A solid table top, 18 mm thick with a 3 mm dish, hangs on two hinge pins. This part joins the top to one pin and keeps it flat; 600 are needed a year, for left and right. Datum: the top's centre and its underside.

1. The pin is 11.7 mm thick, its axis at y −53 and 9 below the underside. It starts from a shoulder at x 62.75, with a 1 mm radius at its root, and ends at x 79. The top swings 90 degrees on it.
2. The top's grain runs along x. It can swell or shrink by 0.7% along y.
3. Washer-head screws, 4 x 30 with 10 mm washers, may enter the top by 12 mm.
4. Leaning on the table loads the pin with 200 N either way.
5. It should stay out of sight, within 230 mm of the centre along y.

Keeping the top flat calls for a stiff bar across its grain: mahogany, 420 mm long, 20 wide and 24 high, with ends rounded up to a small step.

The pin turns in a 12 mm hole, its mouths rounded to clear the pin's root. Only 3 mm of wood lies above the hole, but the top backs it; 9 mm lies below. The hole goes right through, so one pattern serves both sides.

Flat seats 6 mm deep leave 18 mm under the screw heads, and so 12 mm of screw in the top. Two screws, at y −80 and −26, straddle the pin in round holes and fix the top there. The other three sit in slots. The farthest is 218 mm from the pin, where 0.7% is 1.5 mm; the slots allow 2.5 each way.

Outline and pivot hole are routed with the strip on its side, the seats from below.

The part in CadQuery (millimetres):

```python
"""Batten. y and z start from the top's centre and underside, x from the middle of the batten's width, which lies at x 73 or -73 on the table."""

import math

import cadquery as cq

batten_l = 420
batten_w = 20
batten_h = 24
batten_step, batten_nose, batten_edge = 3, 30, 2
fixed_ys, slotted_ys = (-80, -26), (-165, 70, 165)  # two screws straddle the pivot, the others slide in slots as the top swells
screw_slot, screw_float, seat_d, seat_depth = 5, 4, 11, 6  # flat seats for their heads
plate_w = 124
mouth_r = 1
pivot_hole = 12
pivot_drop = 9
pivot_y = pivot_drop - plate_w / 2


def batten_side():
    end, drop = batten_l / 2, batten_h - batten_step
    r = (batten_nose**2 + drop**2) / (2 * drop)
    half = math.asin(batten_nose / r) / 2
    mid_y = end - batten_nose + r * math.sin(half)
    mid_z = -batten_h + r * (1 - math.cos(half))
    return (
        cq.Workplane("YZ")
        .moveTo(-end, 0)
        .lineTo(-end, -batten_step)
        .threePointArc((-mid_y, mid_z), (batten_nose - end, -batten_h))
        .lineTo(end - batten_nose, -batten_h)
        .threePointArc((mid_y, mid_z), (end, -batten_step))
        .lineTo(end, 0)
        .close()
    )


batten = batten_side().extrude(batten_w / 2, both=True)
batten = batten.faces("|X").edges("not >Z").fillet(batten_edge)

pivot = cq.Workplane("YZ").center(pivot_y, -pivot_drop).circle(pivot_hole / 2).extrude(batten_w, both=True)
batten = batten.cut(pivot)
batten = batten.faces("|X").edges(cq.selectors.RadiusNthSelector(0)).fillet(mouth_r)

for width, depth in ((seat_d, seat_depth), (screw_slot, batten_h)):
    screws = (
        cq.Workplane("XY", origin=(0, 0, -batten_h))
        .pushPoints([(0, y) for y in fixed_ys])
        .circle(width / 2)
        .extrude(depth)
    )
    slots = (
        cq.Workplane("XY", origin=(0, 0, -batten_h))
        .pushPoints([(0, y) for y in slotted_ys])
        .slot2D(screw_float + width, width, 90)
        .extrude(depth)
    )
    batten = batten.cut(screws).cut(slots)

result = batten
```
